Each of a gripper's two air cylinders moves a jaw that hangs below it, and this part joins the two. Datum: outer face of the cylinder's moving plate, x = 0, positive outward; cylinder's top, z = 0; middle, y = 0.

- Moving plate: M4 threads at y -9, z -17 and y 9, z -35.
- Guide rail, 15 wide: underside at z -58, M4 threads 7 deep at x -10 and -30. The guide's block, 28 wide, passes above z -52.
- Jaw: two Ø12 posts at y ±12, their shoulders at z -69, each with a Ø6 x 2 pilot on top and an M4 screw through it. They stand at x -17.8 under one cylinder and -41.2 under the other.

The jaw is loaded with 141 N along x at z -140. One part number should serve both sides. 4,000 a year.

Seen from the side this is an L: a plate down the front of the cylinder and a foot back under it. The section is constant, so I saw 36 mm lengths from an extruded 6063 angle and drill them in a jig.

The front plate is 6 mm thick. The foot fills the 11 mm between rail and posts and runs back to x -48, past the farther post position. Every finger has both pairs of post holes, so one part fits either cylinder.

Each post hole has a Ø6 seat, 2.5 deep, from below. The pilots locate the jaw, and the screws only clamp. The M4 heads on top of the foot stand 1 mm beside the rail and 2 mm under the block.

The jaw's force bends the foot with 141 × 76.5 = 10,800 N mm. Across a pair of holes that gives 10,800 / (24 × 11² / 6) = 22 MPa, low for this alloy. The part is anodised black.

CAD program (CadQuery, mm):

```python
"""Gripper finger."""

import cadquery as cq

CLEARANCE = {2: 2.4, 3: 3.4, 4: 4.5, 5: 5.5, 6: 6.6, 8: 9}
CLAMP_X = 148  # middle of each cylinder
CYLINDER = (30, 32, 52)
CYLINDER_PLATE = 6
STROKE = 10
CLAMP_RESERVE = 5  # stroke that the pulling clamp has left when it grips: 3 for a long tray, 2 for what beam and jaws give
CYLINDER_SCREWS = (-9, 9)
PLATE_SCREWS = (-17, -35)
GUIDE_SCREWS = (-10, -30)
FINGER, FINGER_WIDE, FINGER_DROP, FINGER_FOOT, FINGER_REACH = 6, 36, 69, 11, 48
JAW_POSTS = (-12, 12)
PILOT_HOLE = 6
PILOT_DEEP = 2.5
JAW = 8
JAW_PAD = 2
JAW_PAD_SQUEEZE = 0.2
TRAY = (352, 255, 130)
TRAY_WALL = 4
TRAY_END = 2 * TRAY_WALL
JAW_X = TRAY[0] / 2 - TRAY_END + JAW_PAD_SQUEEZE - JAW_PAD - JAW / 2

PLATE_X = CYLINDER[0] / 2 + 1  # back of the cylinder's plate when it is drawn in
GUIDE_Z = FINGER_FOOT - FINGER_DROP  # the rail's underside, on the finger's foot
CLAMP_SIDES = (("right jaw", 1, STROKE, (0, STROKE)), ("left jaw", -1, CLAMP_RESERVE, (-CLAMP_RESERVE, STROKE - CLAMP_RESERVE)))  # body, side, rod out, travel to shut and open


def finger_outline():
    """Seen along y: x = 0 lies on the cylinder's plate, z = 0 on the cylinder's top."""
    return [(0, -3), (FINGER, -3, 2), (FINGER, -FINGER_DROP, 4), (-FINGER_REACH, -FINGER_DROP, 1), (-FINGER_REACH, GUIDE_Z, 2), (0, GUIDE_Z, 1)]


def finger_holes():
    """One pair for the clamp that pushes, one for the clamp that pulls."""
    return [(side * (JAW_X - CLAMP_X) - PLATE_X - CYLINDER_PLATE - out, y) for _, side, out, _ in CLAMP_SIDES for y in JAW_POSTS]


def pilot_seat():
    """Drilled and reamed, with the drill's point."""
    return (
        cq.Workplane("XZ")
        .polyline([(0, 0), (PILOT_HOLE / 2, 0), (PILOT_HOLE / 2, PILOT_DEEP), (0, PILOT_DEEP + 0.3 * PILOT_HOLE)])
        .close()
        .revolve(360, (0, 0), (0, 1))
    )


finger = cq.Workplane("XZ").polyline([p[:2] for p in finger_outline()]).close().extrude(FINGER_WIDE / 2, both=True)
for x, z, radius in (p for p in finger_outline() if len(p) == 3):
    finger = finger.edges("|Y").edges(cq.selectors.NearestToPointSelector((x, 0, z))).fillet(radius)

plate_holes = (
    cq.Workplane("YZ")
    .pushPoints(list(zip(CYLINDER_SCREWS, PLATE_SCREWS)))
    .circle(CLEARANCE[4] / 2)
    .extrude(FINGER)
)
foot_holes = (
    cq.Workplane("XY", origin=(0, 0, GUIDE_Z))
    .pushPoints(finger_holes() + [(x, 0) for x in GUIDE_SCREWS])
    .circle(CLEARANCE[4] / 2)
    .extrude(-FINGER_FOOT)
)
finger = finger.cut(plate_holes).cut(foot_holes)
for x, y in finger_holes():
    finger = finger.cut(pilot_seat().translate((x, y, -FINGER_DROP)))

result = finger
```
